You are designing the bone between knuckle and middle joint of a robotic little finger, pulled shut by a cord. Datum: knuckle axis; x along the finger, y to the thumb, z to the palm's side.

At the knuckle it turns 90° on a 5 mm wide blade with a bore for a 2.5 mm pin. The blade's notch takes a 2 mm stop pin, at (5.1, -2.4) in x and z when open.

The next segment hinges at x = 28.6, y = 2.8, on an axis turned 15° toward the thumb. It has a 5.4 mm slot, round cheeks of 6.9 mm radius, and a 2 mm stop pin that swings 90° toward the palm at 5 mm radius, from 22° to the back of the tongue's centre line. When open it already bends 7° toward the palm, and beyond the cheeks its palm side is mitred at 52° to its own centre line.

A 0.8 mm closing cord, pulling up to 190 N, enters at z = 7. A return cord runs behind both axes, near z = -3.6. Keep within 16 mm of width. Indoor use; 30 a year.

The segment is a fork at the knuckle and a tongue at the middle joint. The fork's slot is 5.4 mm, 0.2 mm clear of the blade each side. The tongue is 5 mm wide, and beside it round seats leave 0.3 mm to the next segment's cheeks. The body is 13.4 mm wide and bends by 15° about x = 18.

PA12 carries both hinges well: 190 N on two cheeks of about 3.7 mm and a 2.5 mm pin is 10 MPa, and on the 5 mm tongue 15 MPa. It wouldn't carry the cord. Round a 1 mm radius the cord presses with 190 / (1 x 0.8) = 237 MPa, so it slides on 2 mm steel pins. The one behind the middle joint rests in two webs of 1.9 mm, beside the cord's slot. With the middle joint fully bent the cord turns by about 120° there, and they bear 1.73 x 190 / (2 x 1.9 x 2) = 43 MPa. That is the segment's most strained spot, with little to spare below the 48 MPa or so of sintered PA12. Four 1.5 mm pins guide it sideways.

The return cord has its own 2.2 mm channel. That bent channel can't be drilled in one go or moulded simply, but sintering makes it as it stands. The pin holes are finished in a jig.

The model, in CadQuery:

```python
"""Little proximal segment."""

import math
import cadquery as cq

FINGER_RANGE = 90
DISTAL_SET = 7
LENGTH, HALF_W, CURL = 29, 6.7, 15
BLADE_W = 5
FORK_W, HINGE_D, STOP_D, SLIDE_D, GUIDE_D, CHANNEL_D = 5.4, 2.5, 2, 2, 1.5, 2.2
KNUCKLE_R, MIDDLE_R, SEAT_GAP, MITRE, SHOULDER_X, SEGMENT_FULL = 8.6, 6.9, 0.3, 52, -8.8, 2.25
KNUCKLE_STOP, MIDDLE_STOP = (5.6, -25), (5, -22)  # stop pin: radius, angle when open
STOP_LIP = 7  # how far the proximal's tongue reaches past its hinge, to back the stop pin
SLIDE_PIN = (15.6, 8.8)
TONGUE_PIN = (-6.6, 5.5)
MIDDLE_HUB = 2.7
GUIDE_PIN_X = (13.2, -11)
GUIDE_PIN_Y = 1.65
CORD_WINDOW = (-9.8, -7.8, 1.1, 7)  # on a proximal's palm side, behind the middle joint: x from, x to, half width, floor
RUN = 0.03
TIGHT = 0.03


def polar(r, angle):
    return r * math.cos(math.radians(angle)), r * math.sin(math.radians(angle))


def spaced(a, b, count):
    return [a + (b - a) * k / (count - 1) for k in range(count)]


def last_up_to(values, limit):
    """The index of the last of these rising values that is not above the limit."""
    return sum(value <= limit for value in values) - 1


def side(points, y0, y1):
    """An outline in x and z, from y0 to y1. A third number rounds that corner."""
    outline = cq.Workplane("XZ", origin=(0, y1, 0))
    for k, (u, v, *radius) in enumerate(points):
        start = p = cq.Vector(u, v)
        if radius:
            r = radius[0]
            a = (cq.Vector(*points[k - 1][:2]) - p).normalized()
            b = (cq.Vector(*points[(k + 1) % len(points)][:2]) - p).normalized()
            half = a.getAngle(b) / 2
            start, end = (p + way * (r / math.tan(half)) for way in (a, b))
            mid = p + (a + b).normalized() * (r * (1 / math.sin(half) - 1))
        outline = outline.lineTo(start.x, start.y) if k else outline.moveTo(start.x, start.y)
        if radius:
            outline = outline.threePointArc(mid, end)
    return outline.close().extrude(y1 - y0)


def cross_pin(x, z, d):
    """A pin along y, right through the segment."""
    return cq.Workplane("XZ", origin=(x, 0, z)).circle(d / 2).extrude(10, both=True)


def stop_notch(stop, sweep, half_width, pin=STOP_D):
    """The open notch in a hinge's tongue, whose two ends meet the stop pin."""
    r, start = stop
    half = (pin + 0.2) / 2
    a0, a1 = start + math.degrees(0.1 / r), start + sweep - math.degrees(0.1 / r)
    mid = (a0 + a1) / 2

    def flank(s, a, turn):
        (u, v), (du, dv) = polar(s, a), polar(half, a + turn)
        return u + du, v + dv

    slot = (
        cq.Workplane("XZ")
        .moveTo(*polar(r - half, a0))
        .threePointArc(polar(r - half, mid), polar(r - half, a1))
        .threePointArc(flank(r, a1, 90), polar(r + half, a1))
        .threePointArc(polar(r + half, mid), polar(r + half, a0))
        .threePointArc(flank(r, a0, -90), polar(r - half, a0))
        .close()
        .extrude(half_width, both=True)
    )
    mouth = [
        flank(r, a0, -90), flank(20, a0, -90), polar(28, mid), flank(20, a1, 90), flank(r, a1, 90),
        polar(r, a1), polar(r, mid), polar(r, a0),
    ]
    return slot.union(side(mouth, -half_width, half_width))


def section(x, y0, y1, z0, z1, n):
    """The outline across x: an ellipse at n = 2, fuller above that. Each half passes through points evenly spaced along its length."""
    y, z, half, edges = (y0 + y1) / 2, (z0 + z1) / 2, (y1 - y0) / 2, []
    shares = spaced(0, 1, 11)
    for high in (z1 - z, z0 - z):
        turns = spaced(0, math.pi, 201)
        fine = [
            cq.Vector(
                x,
                y + half * math.copysign(abs(math.cos(t)) ** (2 / n), math.cos(t)),
                z + high * abs(round(math.sin(t), 9)) ** (2 / n),
            )
            for t in turns
        ]
        run = [0]
        for a, b in zip(fine, fine[1:]):
            run.append(run[-1] + (b - a).Length)
        spots = [(last_up_to(run, s), s) for s in (share * run[-1] for share in shares[1:-1])]
        points = [
            fine[0],
            *(fine[i] + (fine[i + 1] - fine[i]) * ((s - run[i]) / (run[i + 1] - run[i])) for i, s in spots),
            fine[-1],
        ]
        rise = math.copysign(run[-1], high)
        ways = [cq.Vector(0, 0, rise), cq.Vector(0, 0, -rise)]
        edges.append(cq.Edge.makeSpline(points, tangents=ways, parameters=shares, scale=False))
    return cq.Wire.assembleEdges(edges)


def between(rows, x):
    """The row at x, on curves that pass through the given rows and never overshoot them."""
    steps = [b[0] - a[0] for a, b in zip(rows, rows[1:])]
    rates = [[(v - u) / h for u, v in zip(a, b)] for a, b, h in zip(rows, rows[1:], steps)]
    slopes = [
        rates[0],
        *([2 * p * q / (p + q) if p * q > 0 else 0 for p, q in zip(a, b)] for a, b in zip(rates, rates[1:])),
        rates[-1],
    ]
    k = min(max(last_up_to([r[0] for r in rows], x), 0), len(steps) - 1)
    t, h = (x - rows[k][0]) / steps[k], steps[k]
    return [
        (1 + 2 * t) * (1 - t) ** 2 * a + t * (1 - t) ** 2 * h * p + t * t * (3 - 2 * t) * b + t * t * (t - 1) * h * q
        for a, b, p, q in zip(rows[k], rows[k + 1], slopes[k], slopes[k + 1])
    ]


def middle_joint(share=1):
    """Where a proximal has its tongue's hinge. The curl toward the thumb begins at the front guide pins."""
    return (
        cq.Location((LENGTH + GUIDE_PIN_X[1], 0, 0))
        * cq.Location((0, 0, 0), (0, 0, 1), share * CURL)
        * cq.Location((-GUIDE_PIN_X[1], 0, 0))
    )


def tongue_cuts():
    """What shapes a proximal's front end about the middle joint: the seats beside its tongue, the pins' holes, and the ways of the cords."""
    tongue, seat, (x0, x1, wide, floor) = BLADE_W / 2, MIDDLE_R + SEAT_GAP, CORD_WINDOW
    mitre = FINGER_RANGE + DISTAL_SET + MITRE + 2
    cuts = side([(STOP_LIP, -9), (12, -9), (12, 13), (-5, 13), (4.4, 4), (STOP_LIP, -3)], -10, 10)
    shoulder = [
        (-3, -9), (8, -9), (8, 13), (SHOULDER_X, 13),
        (SHOULDER_X, SHOULDER_X * math.tan(math.radians(mitre)), 1.5), polar(seat - 1, mitre),
    ]
    for way in (-1, 1):
        cuts = cuts.union(
            cq.Workplane("XZ", origin=(0, way * tongue, 0)).circle(seat).extrude(-way * (10 - tongue))
        )
        cuts = cuts.union(side(shoulder, *sorted((way * tongue, way * 10))))
    cuts = cuts.union(
        side(
            [
                (x0, 3.5), (MIDDLE_HUB, 3.5), (MIDDLE_HUB, -MIDDLE_HUB, MIDDLE_HUB), (-5, -MIDDLE_HUB),
                (-5, -9), (8, -9), (8, 12), (x0, 12),
            ],
            -0.6,
            0.6,
        )
    )
    window = (
        cq.Workplane("XY", origin=((x0 + x1) / 2, 0, floor))
        .rect(x1 - x0, 2 * wide)
        .extrude(12 - floor)
        .edges("|Z")
        .fillet(0.6)
    )
    return (
        cuts.union(window)
        .union(cross_pin(*TONGUE_PIN, STOP_D - TIGHT))
        .union(cross_pin(0, 0, HINGE_D + RUN))
    )


def make_little_proximal():
    length, half, n, joint = LENGTH, HALF_W, SEGMENT_FULL, middle_joint()
    kink = length + GUIDE_PIN_X[1]
    rows = [
        (-KNUCKLE_R - 1, 0.4 - half, half - 0.4, -6.4, 8.4, n),
        (7, -half, half, -6.6, 9.1, n),
        (SLIDE_PIN[0], -half, half, -6.6, 10.9, n),
        (length - 3, 0.3 - half, half - 0.3, -6.2, 8.4, n),
        (length + STOP_LIP + 1, 0.4 - half, half - 0.4, -6.2, 7.8, n),
    ]
    sections = [
        section(*between(rows, x)).moved(
            middle_joint(min(max((x - kink + 4) / 8, 0), 1)) * cq.Location((-length, 0, 0))
        )
        for x in spaced(rows[0][0], rows[-1][0], 9)
    ]
    body = cq.Workplane(obj=cq.Solid.makeLoft(sections))
    body = body.intersect(
        side(
            [
                (-KNUCKLE_R, -KNUCKLE_R, KNUCKLE_R), (2 * length, -KNUCKLE_R), (2 * length, 12), (12, 12),
                (0, KNUCKLE_R + 0.5), (-KNUCKLE_R, KNUCKLE_R, KNUCKLE_R - 0.3),
            ],
            -15,
            15,
        )
    )

    # the narrow slot between the fork's cheeks
    body = body.cut(
        side([(-10, -9), (8.6, -9), (8.6, -6.5), (11.3, -3), (11.4, 13), (-10, 13)], -FORK_W / 2, FORK_W / 2)
    )
    body = body.cut(tongue_cuts().val().moved(joint))
    body = body.cut(stop_notch(MIDDLE_STOP, FINGER_RANGE, BLADE_W).val().moved(joint))

    # way of the closing cord
    body = body.cut(
        side([(10, 4.6), (kink + 2, 3.5), (kink + 2, 6.3), (SLIDE_PIN[0] + 1, 9), (10, 9)], -0.9, 0.9)
    )
    # way of the return cord
    body = body.cut(cq.Workplane("YZ", origin=(7, 0, -3.8)).circle(CHANNEL_D / 2).extrude(kink - 6))
    bend = cq.Plane(origin=(kink, 0, -3.8), xDir=(0, 0, 1), normal=(*polar(1, CURL), 0))
    body = body.cut(cq.Workplane(bend).circle(CHANNEL_D / 2).extrude(8))

    for (x, z), d in (
        ((0, 0), HINGE_D - TIGHT),
        (polar(*KNUCKLE_STOP), STOP_D - TIGHT),
        (SLIDE_PIN, SLIDE_D - TIGHT),
    ):
        body = body.cut(cross_pin(x, z, d))
    guide_pins = [(x, y) for x in (GUIDE_PIN_X[0], kink) for y in (-GUIDE_PIN_Y, GUIDE_PIN_Y)]
    return body.cut(
        cq.Workplane("XY", origin=(0, 0, -8)).pushPoints(guide_pins).circle((GUIDE_D - 0.05) / 2).extrude(21)
    )


result = make_little_proximal()
```
